In a compressed air dryer, this piece holds the two pipe connections and passes their loads to a 2 mm steel deck. Each connection is a brass fitting with an M30 × 1.5 neck, a 36 mm hexagon outside and a 6 mm locknut inside; taking the deck's top, the hexagons' bearing plane and the midpoint between the fittings as datum, their axes lie 55 mm up and 100 mm to each side, and the deck offers M5 threads 117 mm to each side, 42 and 87 mm inward, while a cabinet lip stands 139 mm to one side. Site pipework pushes or pulls each fitting with 500 N along its axis, at times both at once, the fittings are torch brazed to 22 mm pipes while clamped in place, and 1,000 sets a year are built for indoor use.

The bracket sees a torch as well as 500 N, so paint or zinc would burn. I use bare 304 stainless, 3 mm thick, laser cut and bent.

It is a U in plan, 274 mm wide, 100 mm deep and 85 mm high. The sides carry the push in their own plane, and their lower edges turn inward as 32 mm feet. The web starts 9 mm above the deck, which keeps its bends clear of those of the feet.

The fittings pass through 30.5 mm holes. The screw holes are 7 mm for M5, because the brazed pipes decide where the bracket finally stands.

A push at 55 mm height tips the bracket about the feet's inner ends: 500 × 55 / 58 = 474 N on one screw, if the near foot takes it all. With both fittings pushed, the web sees 135 MPa if its corners stay rigid and 260 MPa at the holes if they turn freely. Yield is about 210 MPa, so a load test must confirm it.

The model, in CadQuery:

```python
"""Port bracket."""

import cadquery as cq

SHELF_Z = 480
WIDE = {5: 6.5, 6: 7}  # where holes meet across bends, welds or pipes
GALLERY = (25, 120)
HX_Z = 655
LOW_Z = HX_Z - GALLERY[1]
PORT_PITCH = 200
BULKHEAD = (30, 1.5)
PORT_BRACKET, PORT_T, PORT_SCREWS, BRACKET_FOOT, BRACKET_SCREW = (274, 100, 85), 3, (42, 87), 32, 20
SIDES = (1, -1)

PORT_FEET = [(s * (PORT_BRACKET[0] / 2 - BRACKET_SCREW), y) for y in PORT_SCREWS for s in SIDES]

width, depth, height = PORT_BRACKET
gap = 2 * PORT_T
inside = width - 2 * PORT_T
low = (True, False, False)

# Front wall, bent back into the two sides
wall = (
    cq.Workplane("XY", origin=(0, 0, gap + PORT_T))
    .box(width, depth, height - gap - PORT_T, centered=low)
    .edges("|Z and <Y")
    .fillet(2 * PORT_T)
)
wall_space = (
    cq.Workplane("XY", origin=(0, PORT_T, 0))
    .box(inside, depth, height + PORT_T, centered=low)
    .edges("|Z and <Y")
    .fillet(PORT_T)
)
wall = wall.cut(wall_space)

# Sides, bent inwards into the two feet
feet = (
    cq.Workplane("XY", origin=(0, 2 * gap, 0))
    .box(width, depth - 2 * gap, height, centered=low)
    .edges("|Y and <Z")
    .fillet(2 * PORT_T)
)
feet_space = (
    cq.Workplane("XY", origin=(0, 0, PORT_T))
    .box(inside, depth + PORT_T, height, centered=low)
    .edges("|Y and <Z")
    .fillet(PORT_T)
)
between_feet = cq.Workplane("XY").box(width - 2 * BRACKET_FOOT, depth + PORT_T, 2 * PORT_T, centered=low)
feet = feet.cut(feet_space).cut(between_feet)

# Holes for the bulkhead fittings and the screws
ports = (
    cq.Workplane("XZ", origin=(0, 0, LOW_Z - SHELF_Z))
    .pushPoints([(s * PORT_PITCH / 2, 0) for s in SIDES])
    .circle((BULKHEAD[0] + 0.5) / 2)
    .extrude(gap, both=True)
)
screws = cq.Workplane("XY").pushPoints(PORT_FEET).circle(WIDE[6] / 2).extrude(gap, both=True)

result = wall.union(feet).cut(ports).cut(screws)
```
